Please design a dummy warning beacon for the cab roof of a tabletop rover. It should show a lamp inside a housing, seen from the front. It has no light or wiring.

It stands on a flat roof over a peg 4 mm across and 1.5 mm high; measure from the peg's centre. A rail 1.25 mm high starts 4.7 mm to the left. A raised cover, 2.75 mm high, starts 5.3 mm behind. The roof slopes away from 8.7 mm ahead.

A hand leaning on the roof can put 100 N straight down on it. It lives indoors, and we need ten a year.

At this size the window and the core behind it would blur in filament, so the beacon is printed in resin and painted.

The rail decides the diameter. At 9.2 mm the drum passes it by 0.1 mm and the rear cover by 0.7 mm. The drum is 9.9 mm high. A window from 3.5 to 7.7 mm up cuts away the front and shows a core 6.2 mm across, set back 1.5 mm from the drum's face. The back of the drum stays whole and the core runs up to the cap, so the cap is well carried. Even if the core alone took a 100 N hand, its 30 mm² would see 3.3 MPa.

A socket 4.5 mm wide and 1.75 mm deep fits over the peg with room for glue. A 0.4 mm chamfer softens the cap's edge.

The model, in CadQuery:

```python
"""Beacon. A capped drum whose window, to the front, shows its core."""

import cadquery as cq

PLAY = 0.25  # between printed pieces that nest
LEAD_IN = 0.4
BEACON_PEG_D = 4
SPIGOT_H = 1.5
BEACON_D = 9.2
BEACON_CORE_D = 6.2
BEACON_FOOT_H = 3.5
BEACON_H = 7.7
BEACON_WINDOW_X = 1.5
CAP_H = 2.2
BEACON_WINDOW_R = 1

window = (
    cq.Workplane("XZ")
    .moveTo(BEACON_WINDOW_X, BEACON_FOOT_H)
    .rect(BEACON_D, BEACON_H - BEACON_FOOT_H, centered=False)
    .extrude(BEACON_D, both=True)
    .edges("|Y")
    .fillet(BEACON_WINDOW_R)
)
core = cq.Workplane("XY").circle(BEACON_CORE_D / 2).extrude(BEACON_H)
socket = cq.Workplane("XY").circle(BEACON_PEG_D / 2 + PLAY).extrude(SPIGOT_H + PLAY)

beacon = (
    cq.Workplane("XY")
    .circle(BEACON_D / 2)
    .extrude(BEACON_H + CAP_H)
    .faces(">Z")
    .edges()
    .chamfer(LEAD_IN)
    .cut(window)
    .union(core)
    .cut(socket)
)

result = beacon
```
